- Crosses a tubular frame and carries the rear of a pump's pedestal.
- Datum: the frame's centre plane (y = 0) and the underside of its lower tube (z = 0).
- Frame: 50 mm square tubes, inner faces at y = ±255; above z = 50 upright legs continue the same faces.
- Pedestal: two 5 mm cheeks stand on the part at z = 75, y = ±77.5.
- A scanner's bracket, 96 mm wide, joins it from below at z = 10.
- A removable 50 mm square tube lies against the rear face, on M12 bolts at y = ±60 and ±165, z = 50.
- Loads: a 100 kg person on that tube; pump and motor of 17 kg with 90 Nm peak torque.
- Constant spray and washing.
- Built 25 times a year.

The removable tube decides the thickness. Its bolts come from behind, and the pedestal leaves little room for nuts on the far side, so the bar itself is tapped. In 12 mm plate an M12 gets one full diameter of thread.

The height follows from the neighbours: 65 mm from the scanner's bracket to the cheeks. Between the tubes it is 510 mm long and is welded in at both ends.

On that span a 100 kg person gives 981 N × 0.51 m / 4 = 125 Nm, only 15 MPa with the plate on edge. The holes lie near mid-height, where bending hardly reaches.

S235 is laser cut, drilled and tapped, then hot-dip galvanised with the frame against the spray. The threads are tapped clean of zinc afterwards.

The model, in CadQuery:

```python
"""Pedestal bar. Here the underside of the frame's lower tube is at z = 465, and x = 0 is the bar's rear face."""

import cadquery as cq

TUBE = 50
HOOP_Y = 280
BAR_Z = 515
BAR_FOOT = 475
BAR_T = 12
BAR_BOLT_Y = (-165, -60, 60, 165)

bar = (
    cq.Workplane("YZ", origin=(0, 0, BAR_FOOT))
    .rect(2 * HOOP_Y - TUBE, BAR_Z + TUBE / 2 - BAR_FOOT, centered=(True, False))
    .extrude(BAR_T)
    .pushPoints([(y, BAR_Z - BAR_FOOT) for y in BAR_BOLT_Y])
    .circle(12 / 2)
    .cutThruAll()
)

result = bar
```
